- Hidden post in the back frame of a two-drawer chest. It holds the rear ends of two drawer bearers.
- Datum: the top edge of the lower back rail. The upper back rail starts 412 mm above it. Both rails are 25 mm thick and flush with the upright, front and rear.
- Each rail is bored for two 8 × 30 dowels, 24 mm apart across the upright.
- The bearers butt against its front face, centred at 108 and 362 mm. Each has two 8 × 30 dowels on the upright's centre line, 12 mm above and below the bearer's middle.
- A 4 mm back panel lies on the rear face and must be screwed to it; the places are free.
- Load: up to 370 N upward from one bearer.
- Two per chest, 3,000 a year, indoors.

The pull of 370 N over 45 × 25 mm is 0.3 MPa, and its 12.5 mm offset at the front face adds 370 × 12.5 / (45 × 25² / 6) = 1 MPa, so a sawn and drilled pine batten will do, without paint.

Its 25 mm thickness matches the rails. The 45 mm width leaves 6.5 mm of wood outside each end dowel. All dowel holes are 16 mm deep, so 9 mm remains behind those for the bearers.

The panel's screw pilots come in from the other face, also 16 mm deep, and would run into a dowel hole at the same height. They sit at 76 and 336 mm, which is 20 and 14 mm from the nearest dowel. The two dowels under a bearer share its 370 N over about 100 mm², or 3.7 MPa in shear.

The part in OpenSCAD (millimetres):

```openscad
// Upright.

$fn = 96;

HEIGHT = 762;
TOP_T = 22;
CASE_BOTTOM = 182;
CASE_TOP = HEIGHT - TOP_T;
RAIL_BOTTOM = [CASE_BOTTOM, 232];
RAIL_MIDDLE = [486, 524];
RAIL_TOP = [702, CASE_TOP];
OPENINGS = [
    [RAIL_BOTTOM[1], RAIL_MIDDLE[0]],  // lower
    [RAIL_MIDDLE[1], RAIL_TOP[0]]      // upper
];
DECK_T_TOP = 12;
DECK_T_BOTTOM = 4;
FRAME_T = 25;
BACK_RAIL_H = 65;
UPRIGHT_W = 45;
FRAME_Z = [CASE_BOTTOM + DECK_T_BOTTOM, CASE_TOP - DECK_T_TOP];
UPRIGHT_Z = [FRAME_Z[0] + BACK_RAIL_H, FRAME_Z[1] - BACK_RAIL_H];
UPRIGHT_SCREW_Z = [for (z = [-130, 130]) (UPRIGHT_Z[0] + UPRIGHT_Z[1]) / 2 + z];
DOWEL = [8, 30];  // diameter, length
DOWEL_ROOM = 1;
DOWEL_PITCH = 24;
PANEL_PILOT = 2.5;
PILOT_DEPTH_BACK = 16;
SLIDE_Z = [for (opening = OPENINGS) (opening[0] + opening[1]) / 2];
SIDES = [-1, 1];
eps = 0.01;

// Blind holes going down from z = 0
module holes(places, d, depth) {
    for (p = places)
        translate([p[0], p[1], -depth])
            cylinder(d = d, h = depth + eps);
}

module dowel_holes(places, dowel = DOWEL) {
    holes(places, dowel[0], dowel[1] / 2 + DOWEL_ROOM);
}

module upright() {
    low = UPRIGHT_Z[0];
    high = UPRIGHT_Z[1];
    end_places = [for (s = SIDES) [s * DOWEL_PITCH / 2, 0]];

    difference() {
        translate([-UPRIGHT_W / 2, -FRAME_T / 2, 0])
            cube([UPRIGHT_W, FRAME_T, high - low]);

        // Dowels in the bottom and top ends
        rotate([180, 0, 0])
            dowel_holes(end_places);
        translate([0, 0, high - low])
            dowel_holes(end_places);

        // Dowels in the front face, a pair at each slide
        translate([0, -FRAME_T / 2, 0])
            rotate([90, 0, 0])
                dowel_holes([for (s = SIDES, z = SLIDE_Z) [0, z - low + s * DOWEL_PITCH / 2]]);

        // Screw pilots in the back face
        translate([0, FRAME_T / 2, 0])
            rotate([90, 0, 180])
                holes([for (z = UPRIGHT_SCREW_Z) [0, z - low]], PANEL_PILOT, PILOT_DEPTH_BACK);
    }
}

upright();
```
